This part forms the long middle of a robot's forearm, between a painted cast bend at the elbow and a finished aluminium fitting at the wrist, with wires inside. Both neighbours are 75 mm across and end in spigots 69.8 mm in diameter and 18 mm long, whose shoulders must end up exactly 276.9 mm apart; each spigot has a 3 mm radial hole 9 mm from its shoulder, and the two holes lie in one line along the arm. In a collision the elbow can bend the tube with 150 Nm, and a push at a tool held out sideways twists it with 38 Nm. The surface gets wiped and knocked in workshops; 1,500 a year.

Welding would spoil the bend's paint and warp the finished fitting, so the joints are bonded with epoxy. That suits a plain drawn tube of 6061-T6, 75 mm outside to run flush with its neighbours, with 3 mm of wall.

Both ends are bored to 70 mm, 19 mm deep, which leaves 0.1 mm of epoxy all round the spigots. The twist shears one joint with 38,000 / (35 × 3,950) = 0.27 MPa. Bending loads the glue harder, with about 150,000 / (π × 35² × 17.8) = 2.2 MPa, still far below the 15 MPa or more that a structural epoxy bears on well-prepared aluminium.

Glue alone would not fix the length. So the tube is 276.5 mm long, 0.2 mm short at each end, and has a 3 mm hole 8.8 mm from each end face. Pins through these holes set the distance and the angle while the epoxy cures and fills the seams.

At the bored ends, 150 Nm gives 15 MPa. The tube is anodised against wear before its ends are bored, because epoxy grips a sealed anodic film poorly. The bores are roughened and degreased just before bonding.

The model, in FreeCAD:

```python
"""Forearm tube."""

import FreeCAD as App
import Part
from FreeCAD import Vector

FOREARM = 392.25
WRIST_STEP = 94.65
SMALL_SIDE = WRIST_STEP - 47.3
EASE = 0.3
FORE_D = 75
TUBE_WALL = 3
SPIGOT = 18
TUBE_PIN = (3, 6)
SEAM = 0.2
FORE_SEAT = 70
BEND_REACH = 58
END_COLLAR = 10
FORE_LENGTH = FOREARM - BEND_REACH - SMALL_SIDE - END_COLLAR - 2 * SEAM


def half_section(*corners):
    """A section to revolve about z, through (diameter, z)."""
    points = [Vector(d / 2, 0, z) for d, z in corners]
    return Part.Face(Part.makePolygon(points + points[:1]))


def tube_section(d, length, seat, depth):
    """Drawn tube, with both ends bored for their spigots."""
    bore = d - 2 * TUBE_WALL
    mouth = seat + 2 * EASE
    return half_section(
        (mouth, 0), (d, 0), (d, length), (mouth, length),
        (seat, length - EASE), (seat, length - depth), (bore, length - depth - 1),
        (bore, depth + 1), (seat, depth), (seat, EASE),
    )


TUBE_PIN_ZS = (SPIGOT / 2 - SEAM, FORE_LENGTH + SEAM - SPIGOT / 2)

piece = tube_section(FORE_D, FORE_LENGTH, FORE_SEAT, SPIGOT + 1).revolve(Vector(0, 0, 0), Vector(0, 0, 1), 360)
for z in TUBE_PIN_ZS:
    piece = piece.cut(Part.makeCylinder(TUBE_PIN[0] / 2, FORE_D / 4, Vector(FORE_D / 2, 0, z), Vector(-1, 0, 0)))

result = piece
Part.show(result)
```
